- Grips a motor shaft without play and carries the sun gear of a planetary gearbox in line with it.
- Datum: the rear face of the clamp collar, z = 0; the gears are on the +z side.
- Motor shaft: 14 mm, gripped without a key, ends at z = 17.5. Its 5 mm keyway, from z = -5 to 15, stays empty.
- Clamp collar: bore 17 mm, z = 0 to 9. It is loose until tightened and must not slide off backwards.
- Bearing 20 x 32 x 7 from z = 12.3 to 19.3, held on the hub both ways.
- Sun gear: shank 9.03 mm, 5.5 mm long, pressed in, with a straight knurl on the 2 mm next to the teeth; its teeth start at z = 23.8.
- Planet carrier: from z = 20.8, with a 16 mm bore. The planets' teeth start at z = 24.6.
- Torque 5 N m at shock, reversing, at 3,000 r/min.
- 5,000 a year, up to 90 °C.

Shaft, bearing and sun must share one axis, so the bearing seat and both bores are turned in one chucking, within 0.025 mm. The fingers have to spring and the sun is a press fit, which calls for tempered 42CrMo4.

Two crossed slits, 1 mm wide and running to z = 10.5, make four fingers with 1.5 mm walls under the collar. A groove thins their roots to 1.2 mm, so that the screw's force goes into gripping and less into bending. The hub runs 2.3 mm out behind the collar, with a circlip groove that keeps the loose collar on.

The 14 mm bore ends at z = 18, 0.5 mm past the shaft. From there a 9 mm bore takes the sun's shank.

The bearing sits between a snap ring and a shoulder 23 mm across and 1 mm thick, which stays 0.5 mm from the carrier. The nose is 14.5 mm across, to pass into the carrier's 16 mm bore, and ends 0.8 mm short of the planets' teeth.

The model, in CadQuery:

```python
"""Input hub."""

from math import hypot
import cadquery as cq

SEAT = 0.01
EDGE, LEAD_IN = 0.3, 0.5
INPUT_BEARING = (20, 32, 7)
SHAFT_CLIP = {15: (14.3, 1, 2.2, 3.6), 17: (16.2, 1, 2.3, 3.8), 20: (19.2, 1.2, 1.75, 0)}  # DIN 471; SW 20 has no lugs
CLIP_PLAY = 0.1
SHAFT_D, SHAFT_L = 14, 30
GAP = 5.5
ADAPTER_L = 18
ACCESS_Z = 11.5
REAR_RING_L = 7.5
REAR_RING_X = GAP + ADAPTER_L
GEAR_HOUSING_X = REAR_RING_X + REAR_RING_L
SHANK_D = 9
FRONT_SPIGOT = 1.8
INPUT_LIP = 1
CHEEK = 3.5
SLEEVE_D, NOSE_D, HUB_SHOULDER, HUB_SLIT, HUB_SLIT_L, HUB_TAIL = 17, 14.5, 23, 1, 10.5, 2.3
NOSE_SETBACK = 0.5  # behind the planets' pockets: the hub's nose is wider than the sun, and must clear the ends of the planets' teeth
FINGER_ROOT_D, FINGER_ROOT_L = 16.4, 2
CLAMP_W = 9
CLAMP_X = GAP + ACCESS_Z - CLAMP_W / 2
INPUT_BEARING_X = GEAR_HOUSING_X + FRONT_SPIGOT - INPUT_LIP - INPUT_BEARING[2]
CARRIER_X = GEAR_HOUSING_X + FRONT_SPIGOT + 0.5
SUN_X = CARRIER_X + CHEEK - NOSE_SETBACK


def chamfered(outline):
    """(diameter, z) points of an outline whose corners may name a chamfer as a third number."""
    points = []
    for k, (d, z, *size) in enumerate(outline):
        if not size:
            points.append((d, z))
            continue
        for d2, z2, *_ in (outline[k - 1], outline[k + 1]):
            share = size[0] / hypot((d2 - d) / 2, z2 - z)
            points.append((d + (d2 - d) * share, z + (z2 - z) * share))
    return points


def half_section(outside, inside):
    """The sketch to revolve about z. Both outlines run with rising z."""
    loop = [*outside, *inside[::-1]]
    points = chamfered([loop[-1][:2], *loop, loop[0][:2]])[1:-1]
    return cq.Workplane("XZ").polyline([(d / 2, z) for d, z in points]).close()


def groove(d, groove_d, start, width):
    return [(d, start), (groove_d, start), (groove_d, start + width), (d, start + width)]


def shaft_groove(d, start):
    return SHAFT_CLIP[d][0], start, SHAFT_CLIP[d][1] + CLIP_PLAY


INPUT_HUB_L = SUN_X - CLAMP_X
HUB_SEAT_Z, HUB_FLOOR_Z = INPUT_BEARING_X - CLAMP_X, SHAFT_L + 0.5 - CLAMP_X
HUB_CLIP_GROOVE = shaft_groove(20, HUB_SEAT_Z - SHAFT_CLIP[20][1] - CLIP_PLAY)
FINGER_ROOT = (FINGER_ROOT_D, CLAMP_W - FINGER_ROOT_L, FINGER_ROOT_L)
COLLAR_CLIP_GROOVE = shaft_groove(17, -SHAFT_CLIP[17][1] - CLIP_PLAY)  # its circlip keeps the loose collar on the hub
INPUT_HUB_INSIDE = [(SHAFT_D, -HUB_TAIL, EDGE), (SHAFT_D, HUB_FLOOR_Z), (SHANK_D, HUB_FLOOR_Z), (SHANK_D, INPUT_HUB_L, EDGE)]


def input_hub_outside():
    sleeve, seat, shoulder = SLEEVE_D - SEAT, INPUT_BEARING[0] + SEAT, HUB_SEAT_Z + INPUT_BEARING[2]
    return [(sleeve, -HUB_TAIL, EDGE), *groove(sleeve, *COLLAR_CLIP_GROOVE), *groove(sleeve, *FINGER_ROOT)[:3],
            (seat, CLAMP_W, LEAD_IN), *groove(seat, *HUB_CLIP_GROOVE), (seat, shoulder),
            (HUB_SHOULDER, shoulder), (HUB_SHOULDER, shoulder + INPUT_LIP, 0.2), (NOSE_D, shoulder + INPUT_LIP), (NOSE_D, INPUT_HUB_L, EDGE)]


hub = half_section(input_hub_outside(), INPUT_HUB_INSIDE).revolve(360, (0, 0, 0), (0, 1, 0))

# four fingers, which the collar closes on the motor's shaft
slit = cq.Workplane("XY").box(HUB_SHOULDER, HUB_SLIT, 2 * HUB_SLIT_L)
hub = hub.cut(slit).cut(slit.rotate((0, 0, 0), (0, 0, 1), 90))

result = hub
```
